This is one blade of a two-blade folding propeller that turns anticlockwise seen from above. Three of a drone's six rotors use it, so we need 18,000 a year.

The blade pivots on a vertical steel bush, 10 mm across, 26 mm from the shaft. The space between hub and strap is 8.8 mm high. It also holds two 20 mm thrust washers, 0.8 mm each, and a spring washer pressed to 0.8 mm. The hub's square middle reaches 11.5 mm from the shaft, and the blade must swing 92 degrees each way past it for stowing. The next rotor's shaft is 703.5 mm away, with equal blades.

In hover the pair lifts 44 N at 3,950 rpm with 1.26 N m of torque. At most it lifts 119 N at 6,500 rpm with 3.4 N m. Blades meet spray, grit and the odd twig, and are changed often.

Blades are consumables in large numbers with a twisted shape, so they are moulded in PA6-GF30.

The tip lies 267 mm from the pivot, 293 mm from the shaft, which leaves 117 mm to the neighbour's tips. The chord peaks at 53 mm near the root and the pitch falls from about 20 degrees there to 8 near the tip, as the air speed rises. From 45 mm outward the edges stay 0.8 mm thick, so that they fill and survive handling.

The root is 6.4 mm thick, what the washers leave, and 26 mm wide with a rounded end that clears the hub as it swings. Its 10.2 mm eye turns on the bush. At full speed the blade pulls about 2.1 kN; over (26 - 10.2) x 6.4 = 101 mm² that is 21 MPa on average and about 60 at the eye's edge. Moist nylon's margin there is to be tested.

The blade rises about 4 mm toward the tip, so that this pull offsets part of the bending from lift. At full speed a blade's 60 N of lift, about 0.18 m out from the pivot, bends it with 11 N m. The pull acts about 2.2 mm above the root on average and takes back 2.1 kN x 2.2 mm = 4.6 N m. The other 6 N m or so bend the blade further up and add to the stress at neck and eye, so the eye is to be tested under full lift as well as full pull.

CAD program (FreeCAD, mm):

```python
"""Blade CCW. The origin lies on the pivot's axis, 26 mm from the shaft, at half the root's thickness; x points to the tip, z up."""

from math import radians, tan
import FreeCAD as App
import Part
from FreeCAD import Vector

BLADE_ROOT = 6.4
ROOT_HALF = 13
ROOT_END = 9
ROOT_DRAFT = 2
BLADE_EYE = 10.2
BLADE = [  # station, leading edge y and z, trailing edge y and z, thickness added above and below that of the edges, and thickness at the edges
    (ROOT_END, ROOT_HALF, 0, -ROOT_HALF, 0, 0, 0, BLADE_ROOT), (18, 13, 0.9, -15.5, -1.2, 0.9, 0.7, 4.7), (30, 13.5, 4, -25, -5.6, 2.5, 1.3, 2),
    (45, 15, 8, -35, -10, 3.4, 0.6, 0.8), (77, 15, 7.5, -33, -8, 3.1, 0.4, 0.8), (146, 12, 5.8, -24, -3.2, 2.2, 0.2, 0.8),
    (216, 9, 5.3, -16, 0.8, 1.4, 0.1, 0.8), (256, 7.5, 5.3, -11, 2.7, 1, 0.1, 0.8), (267, 4, 5.2, -7.5, 3.6, 0.6, 0.1, 0.8)]


def outline(z):
    """The root's outline at height z, drawn in by the draft from the parting line at z = 0."""
    half = ROOT_HALF - abs(z) * tan(radians(ROOT_DRAFT))
    radius = half - 1
    up = Vector(0, 0, 1)
    return Part.Wire([
        Part.makeLine(Vector(ROOT_END, -half, z), Vector(ROOT_END, half, z)),
        Part.makeLine(Vector(ROOT_END, half, z), Vector(-1, half, z)),
        Part.makeCircle(radius, Vector(-1, 1, z), up, 90, 180),
        Part.makeLine(Vector(-half, 1, z), Vector(-half, -1, z)),
        Part.makeCircle(radius, Vector(-1, -1, z), up, 180, 270),
        Part.makeLine(Vector(-1, -half, z), Vector(ROOT_END, -half, z)),
    ])


def blade_rows(count=46):
    """BLADE at even stations, on curves that never overshoot its rows."""
    rates = [[(v - u) / (b[0] - a[0]) for u, v in zip(a, b)] for a, b in zip(BLADE, BLADE[1:])]
    level = [1] + [0] * (len(BLADE[0]) - 1)  # the neck leaves the root without a kink
    slopes = [level, *([2 * p * q / (p + q) if p * q > 0 else 0 for p, q in zip(a, b)] for a, b in zip(rates, rates[1:])), rates[-1]]
    rows = []
    for i in range(count):
        x = BLADE[0][0] + (BLADE[-1][0] - BLADE[0][0]) * i / (count - 1)
        k = sum(row[0] < x for row in BLADE[1:-1])
        h = BLADE[k + 1][0] - BLADE[k][0]
        t = (x - BLADE[k][0]) / h
        rows.append([(1 + 2 * t) * (1 - t) ** 2 * a + t * (1 - t) ** 2 * h * p + t * t * (3 - 2 * t) * b + t * t * (t - 1) * h * q
                     for a, b, p, q in zip(BLADE[k], BLADE[k + 1], slopes[k], slopes[k + 1])])
    return rows


def blade_section(row, hand):
    x, lead_y, lead_z, trail_y, trail_z, above, below, edge = row
    aerofoil = [(0, 0), (0.06, 0.5), (0.18, 0.88), (0.35, 1), (0.6, 0.8), (0.82, 0.42), (1, 0)]
    lean = edge / 2 * tan(radians(ROOT_DRAFT))
    top, bottom = ([Vector(x, hand * (lead_y - lean + s * (trail_y - lead_y + 2 * lean)), lead_z + s * (trail_z - lead_z) + way * (edge / 2 + f * rise)) for s, f in aerofoil]
                   for way, rise in ((1, above), (-1, below)))
    nose, tail = Vector(x, hand * lead_y, lead_z), Vector(x, hand * trail_y, trail_z)
    curves = []
    for side in (top, bottom):
        curve = Part.BSplineCurve()
        curve.interpolate(Points=side, Parameters=[float(s) for s, _ in aerofoil])
        curves.append(curve.toShape())
    return Part.Wire([curves[0], Part.makeLine(top[-1], tail), Part.makeLine(tail, bottom[-1]), curves[1], Part.makeLine(bottom[0], nose), Part.makeLine(nose, top[0])])


hand = 1

upper = Part.makeLoft([outline(0), outline(BLADE_ROOT / 2)], True, True)
lower = Part.makeLoft([outline(-BLADE_ROOT / 2), outline(0)], True, True)
root = upper.fuse(lower).removeSplitter()

blade = Part.makeLoft([blade_section(row, hand) for row in blade_rows()], True, False, False, 8)
eye = Part.makeCylinder(BLADE_EYE / 2, BLADE_ROOT, Vector(0, 0, -BLADE_ROOT / 2))

result = root.fuse(blade).removeSplitter().cut(eye)
Part.show(result)
```
